We need a seal for the service opening in the front of a robot's iron pedestal. Measured from the opening's centre, the window is 246 x 96 mm with 10 mm corners. A flat cover, 286 x 134 x 4 mm with 10 mm corners, closes it. The cover sits in a machined recess, 4.7 mm deep at the top and 7.5 mm at the bottom, since the cast face leans back. It may stand 1.5 mm proud at most. Six M4 screws pass through the joint: four on a 266 x 114 mm rectangle, and two on the upright centre line, 57 mm above and below the centre. The hall is dry and full of carton and flour dust. Fitters open the cover a few times a year, partly to drain grease, and the seal should go back in each time. 120 a year.

The seal has to close a flat joint against dust and survive reopening, so I use one closed frame of 2 mm NBR sheet. It follows the cover outside and the window inside, which leaves a land 20 mm wide at the ends and 19 mm along the long sides. Solid sheet this wide hardly gives: six screws at 2 kN each press on its 14,600 mm2 with 0.8 MPa, and a squeeze by a fifth would take several times that. Against dust, this light pressure is enough on a flat joint. Cover and gasket take up to 6 mm, so the cover's upper edge stands up to 1.3 mm proud, within the 1.5 mm allowed.

The six holes are 4.5 mm, so the screws pass freely, and at least 6.7 mm of rubber stays on each side of them. Laser cutting needs no die, which would not pay at 120 a year. EPDM ages slowly but swells in mineral grease, and grease is drained through this opening, so an EPDM seal that catches drips may not go back in flat. I therefore chose NBR, which withstands the grease. It ages faster in light and ozone, but little of either reaches it under the cover. Drips must still be wiped off when the grease is drained.

The model, in build123d:

```python
"""Front gasket."""

import math
from typing import NamedTuple
from build123d import *

def polar(radius, angle, centre=(0, 0)):
    return (centre[0] + radius * math.cos(math.radians(angle)), centre[1] + radius * math.sin(math.radians(angle)))


def grid(across, high, centre=(0, 0)):
    """The four corners of a rectangle."""
    return [(centre[0] + i * across / 2, centre[1] + j * high / 2) for i, j in ((1, 1), (-1, 1), (-1, -1), (1, -1))]


def box(across, high, radius, centre=(0, 0)):
    """A rounded rectangle. An outline is a list of corner circles (x, y, radius), anticlockwise; a negative radius is hollow."""
    return [(*p, radius) for p in grid(across - 2 * radius, high - 2 * radius, centre)]


def sides(corners, inset=0):
    """For each corner of an outline: centre, radius, and the directions of the normals where its arc begins and ends."""
    normals = []
    for (x0, y0, r0), (x1, y1, r1) in zip(corners, corners[1:] + corners[:1]):
        normals.append(math.degrees(math.atan2(y1 - y0, x1 - x0) - math.acos((r0 - r1) / math.hypot(x1 - x0, y1 - y0))))
    return [((x, y), r - inset, normals[k - 1], normals[k - 1] + math.copysign((math.copysign(1, r) * (normals[k] - normals[k - 1])) % 360, r))
            for k, (x, y, r) in enumerate(corners)]


class Screws(NamedTuple):
    """A set of screws: thread, places, and the depth to which their holes are tapped."""

    size: int
    places: list
    depth: float = 0


CLEARANCE = {3: 3.4, 4: 4.5, 5: 5.5, 6: 6.6, 8: 9, 10: 11, 12: 13.5, 16: 18}
COUNTERBORE = {4: 8, 5: 10, 6: 11, 8: 15, 10: 18, 12: 20}
FRONT_COVER = (286, 134)
FRONT_WINDOW = (246, 96)
COVER_R = 10
GASKET = 2  # NBR sheet, since grease is drained through the opening
FRONT_SCREWS = Screws(4, grid(266, 114) + [(0, 57), (0, -57)], 10)


def outline(corners, z=0, inset=0):
    with BuildSketch(Plane.XY.offset(z), mode=Mode.PRIVATE) as sketch:
        if len(corners) == 1:
            with Locations(corners[0][:2]):
                Circle(corners[0][2] - inset)
        else:
            arcs = [[polar(r, a, centre) for a in (a0, (a0 + a1) / 2, a1)] for centre, r, a0, a1 in sides(corners, inset)]
            with BuildLine():
                for arc, following in zip(arcs, arcs[1:] + arcs[:1]):
                    ThreePointArc(*arc)
                    Line(arc[2], following[0])
            make_face()
    return sketch.sketch


def prism(corners, low, high, inset=0):
    with BuildPart(mode=Mode.PRIVATE) as body:
        extrude(outline(corners, low, inset), high - low, dir=(0, 0, 1))
    return body.part


def revolved(profile, radii=None):
    """A solid from a closed (diameter, z) profile; radii rounds the corners of those numbers."""
    with BuildPart(mode=Mode.PRIVATE) as body:
        with BuildSketch(Plane.XZ) as section:
            Polygon(*[(d / 2, z) for d, z in profile], align=None)
            for k, radius in (radii or {}).items():
                fillet(section.vertices().sort_by_distance((profile[k][0] / 2, profile[k][1]))[0], radius)
        revolve(axis=Axis.Z)
    return body.part


def face_at(z, at=(0, 0), under=False):
    """Where holes start: a face that looks along +z, or along -z."""
    return Pos(*at, z) * (Rot(180, 0, 0) if under else Rot(0, 0, 0))


def holes(places, z, steps, under=False, lead=0, frame=Location()):
    """Stepped holes from a face: (diameter, depth) for each step, and a lead-in at the mouth."""
    profile, start = [(0, 0), (steps[0][0] + 2 * lead, 0)], lead
    for d, depth in steps:
        profile += [(d, -start), (d, -depth)] if start else [(d, -depth)]
        start = depth
    with Locations(*[frame * face_at(z, at, under) for at in places]):
        add(revolved(profile + [(0, -start)]), mode=Mode.SUBTRACT)


def cleared(screws, z, depth, sunk=0, under=False, edge=0):
    """Clearance holes, counterbored if the heads are sunk."""
    holes(screws.places, z, ([(COUNTERBORE[screws.size], sunk)] if sunk else []) + [(CLEARANCE[screws.size], depth)], under, edge)


def gasket(size, window, screws):
    with BuildPart(mode=Mode.PRIVATE) as sheet:
        add(prism(box(*size, COVER_R), 0, GASKET))
        add(prism(box(*window, COVER_R), 0, GASKET), mode=Mode.SUBTRACT)
        cleared(screws, GASKET, GASKET)
    return sheet.part


with BuildPart() as sheet:
    add(gasket(FRONT_COVER, FRONT_WINDOW, FRONT_SCREWS))

result = sheet.part
```
